Two folding blades have to be joined to a drone motor, and this part does it. The motor's face offers a 14 mm spigot, 2 mm high, and four M3 threads on a 22 mm circle, on a boss 28 mm across. The blades pivot on axes parallel to the motor's, 28 mm either side of it. Each blade has a bush of 10 mm bore, 8 mm long, between two washers 14 × 26 × 1.5 mm, and wants 0.1 mm of end play. A plate on top closes both stacks, held by an M5 screw on each pivot axis. At full speed each blade pulls outward with 1.8 kN, and the motor gives up to 3.8 N m. Outdoors, 720 a year.

The blades' pull goes through the pivots, so they are solid with the body, milled from one piece of 7075. Separate pins would add two fits at the most loaded place.

Each pin is 9.97 mm in diameter for the bush and 11.1 mm high: washer, blade, washer and 0.1 mm of play. A 13.8 mm step at its foot centres the lower washer and stiffens the root. Just above the step, 1.8 kN × 4.2 mm = 7.6 N m on 91 mm³ gives 83 MPa, even without the top plate's help. The pins are bored through for the M5 threads.

A 4 mm bar with round ends, 82 × 28 mm, joins the pins. Under it a post of 27.5 mm diameter, 11 mm high, stands on the motor's boss. The 14 mm bore centres it, with a small lead-in, and four 3.4 mm holes take the screws.

The part in OpenSCAD (millimetres):

```openscad
// Hub yoke.

$fn = 96;
eps = 0.01;

CLEAR_M3 = 3.4;  // ISO 273 clearance hole
LEAD_IN = 0.3;

PROP_SCREWS_R = 11;
PROP_BOSS_D = 28;
PROP_SPIGOT_D = 14;
YOKE_POST = 11;
YOKE_POST_D = 27.5;
YOKE_T = 4;
YOKE_L = 82;
BLADE_PIVOT = 28;
BLADE_T = 8;
// the eye runs on a bronze bush between two hard washers, with 0.1 of end play
BLADE_BUSH = [10, 12];
THRUST_WASHER = [14, 26, 1.5];
BLADE_PIN_D = BLADE_BUSH[0] - 0.03;
BLADE_STEP_D = THRUST_WASHER[0] - 0.2;
BLADE_STEP_H = THRUST_WASHER[2] - 0.2;
BLADE_PIN_BORE_D = 5;
FRICTION_GAP = THRUST_WASHER[2] + 0.1;
BLADE_PIN_H = THRUST_WASHER[2] + BLADE_T + FRICTION_GAP;

height = YOKE_POST + YOKE_T;

// The children at both blade pivots
module blade_pivots() {
    for (s = [1, -1])
        translate([s * BLADE_PIVOT, 0, 0])
            children();
}

// The children at each propeller screw
module prop_screws() {
    for (a = [45 : 90 : 315])
        rotate([0, 0, a])
            translate([PROP_SCREWS_R, 0, 0])
                children();
}

module yoke_plate() {
    hull()
        for (s = [1, -1])
            translate([s * (YOKE_L - PROP_BOSS_D) / 2, 0])
                circle(d = PROP_BOSS_D);
}

module blade_pin() {
    translate([0, 0, height - eps]) {
        cylinder(d = BLADE_PIN_D, h = BLADE_PIN_H + eps);
        cylinder(d = BLADE_STEP_D, h = BLADE_STEP_H + eps);
    }
}

module yoke() {
    difference() {
        union() {
            cylinder(d = YOKE_POST_D, h = YOKE_POST + eps);
            translate([0, 0, YOKE_POST])
                linear_extrude(YOKE_T)
                    yoke_plate();
            blade_pivots() blade_pin();
        }

        // Bores through the blade pins and the plate
        blade_pivots()
            translate([0, 0, YOKE_POST - eps])
                cylinder(d = BLADE_PIN_BORE_D, h = YOKE_T + BLADE_PIN_H + 2 * eps);

        // Spigot bore, with a lead-in at the bottom
        translate([0, 0, -eps])
            cylinder(d = PROP_SPIGOT_D, h = height + 2 * eps);
        translate([0, 0, -eps])
            cylinder(r1 = PROP_SPIGOT_D / 2 + LEAD_IN + eps,
                     r2 = PROP_SPIGOT_D / 2 - LEAD_IN,
                     h = 2 * LEAD_IN + eps);

        prop_screws()
            translate([0, 0, -eps])
                cylinder(d = CLEAR_M3, h = height + 2 * eps);
    }
}

yoke();
```
